A pluggable fibre module needs a carrier for its printed type and serial number on the flat metal back. Distances are in millimetres behind the cage stop.

- The back runs to 47.5. The cover's two folded edges lie along it, 9.95 apart and standing 0.15 proud.
- The label must stay below those edges, so that it does not rub when the module slides into its cage.
- The first 10 must stay bare metal, because the cage's springs bear there.
- Case temperature 0 to 70 °C, with repeated handling.
- Applied by hand after the final test; 200,000 a year.

Self-adhesive white polyester stands the temperature and handling better than paper, and a steel-rule die cuts it cheaply.

At 0.1 thick it lies 0.05 below the cover's edges, so the cage slides over metal. The width of 9.4 leaves 0.27 a side for placing by hand. The length of 35 uses nearly all the room allowed: it starts 10.5 behind the stop, clear of the springs, and ends 2 short of the rear. Corners of 0.5 radius are less likely to lift than square ones.

The part in CadQuery (millimetres):

```python
"""Label. The origin is its middle, 28 behind the cage stop; the printed face is at z = 0 and the glued face above it."""

import cadquery as cq

CORNER_R = 0.5
LABEL_LENGTH = 35
LABEL_WIDTH = 9.4
LABEL_THICK = 0.1

result = (
    cq.Workplane("XY")
    .rect(LABEL_LENGTH, LABEL_WIDTH)
    .extrude(LABEL_THICK)
    .edges("|Z")
    .fillet(CORNER_R)
)
```
